On each side of a 12 mm sprocket plate, a rubber track needs a round support for its inner face, at 80 mm radius. From the plate's mid-plane, the track's guide horns pass at 14 to 30 mm and reach in to 64 mm radius; a frame stands at 86 mm, and the shaft's shoulder and end washer at 46 mm on either side. The shaft is 30 mm thick with a 70 mm long, 8 mm wide key that stands 3 mm proud, the plate has four 9 mm holes evenly on a 56 mm circle, the first 45° from the key, and the set passes 220 N m in wet grit; 120 supports are needed a year.

The horns decide the section. A 76 mm hub runs beneath them, and the 160 mm rim starts only at 36 mm, 6 mm outside the horns. The rim reaches 76 mm, which gives the track a seat 36 mm wide between its chamfers and stays 10 mm off the frame.

It is turned from 6061-T6 bar, with a 10 mm web and a rim 7 to 9 mm thick, then drilled, broached and anodised. The key bears on both supports and the plate: 14.7 kN over 62 × 3 mm is 79 MPa, which this alloy takes.

Two of the four screw positions are 9 mm through holes and two are tapped M8. A pair clamps the plate from both sides, and one part serves as left and right.

CAD program (CadQuery, mm):

```python
"""Sprocket drum. Two of these clamp the sprocket; each takes two screws and is tapped for the other's two."""

import math
import cadquery as cq

LEAD_IN = 0.5
PITCH = {3: 0.5, 4: 0.7, 5: 0.8, 6: 1.0, 8: 1.25, 10: 1.5, 12: 1.75, 20: 2.5}  # ISO metric coarse
CORE = {3: 2.5, 4: 3.3, 5: 4.2, 6: 5.0, 8: 6.8, 10: 8.5, 12: 10.2}  # tap drills
CLEAR = {3: 3.4, 4: 4.5, 5: 5.5, 6: 6.6, 8: 9.0, 10: 11.0, 12: 13.5, 20: 21.0}  # ISO 273 medium, but fine for M20
KEY_W = 8
KEY_ROOM = 3.3  # depth of the hub's keyway


def sind(angle):
    return math.sin(math.radians(angle))


def cosd(angle):
    return math.cos(math.radians(angle))


def ring_of(radius, count, start=0):
    return [(radius * cosd(start + k * 360 / count), radius * sind(start + k * 360 / count)) for k in range(count)]


SPROCKET_T = 12
DRUM_R = 80
WHEEL_HALF = 76
RIM_U = 42
DRIVE_BEARING = (30, 55, 13)
DRUM_HUB = 46
DRUM_BOLTS = ring_of(28, 4, 45)
DRUM_TAP = 22


def turned(*corners):
    """A turned piece from corners (r, z); a third number chamfers that corner."""
    points = []
    for before, corner, after in zip(corners[-1:] + corners[:-1], corners, corners[1:] + corners[:1]):
        here = cq.Vector(*corner[:2])
        cuts = [here + (cq.Vector(*other[:2]) - here).normalized() * corner[2] for other in (before, after)] if len(corner) > 2 else [here]
        points += [(p.x, p.y) for p in cuts]
    return cq.Workplane("XZ").polyline(points).close().revolve(360, (0, 0, 0), (0, 1, 0))


def drill_depth(size, depth):
    return depth + 2.5 * PITCH[size]


def tapped(size, depth):
    """The cutter of a blind tapped hole going up from z = 0, with the tap drill's run-out and point."""
    r, floor = CORE[size] / 2, drill_depth(size, depth)
    return turned((0, 0), (size / 2, 0), (size / 2, depth), (r, depth), (r, floor), (0, floor + 0.6 * r))


DRUM_WEB = (RIM_U - 6, DRUM_HUB)

bore, back = DRIVE_BEARING[0] / 2, SPROCKET_T / 2
drum = turned((bore, back, LEAD_IN), (38, back, LEAD_IN), (38, DRUM_WEB[0]), (DRUM_R, DRUM_WEB[0], 2), (DRUM_R, WHEEL_HALF, 2),
              (DRUM_R - 7, WHEEL_HALF, 1), (DRUM_R - 9, DRUM_HUB), (bore, DRUM_HUB, LEAD_IN))

keyway = cq.Workplane("XY").box(bore + KEY_ROOM, KEY_W, 2 * DRUM_HUB, centered=(False, True, False))
screw_holes = cq.Workplane("XY").pushPoints(DRUM_BOLTS[0::2]).circle(CLEAR[8] / 2).extrude(DRUM_HUB)
drum = drum.cut(keyway).cut(screw_holes)

tapped_hole = tapped(8, DRUM_TAP)
for x, y in DRUM_BOLTS[1::2]:
    drum = drum.cut(tapped_hole.translate((x, y, back)))

result = drum
```
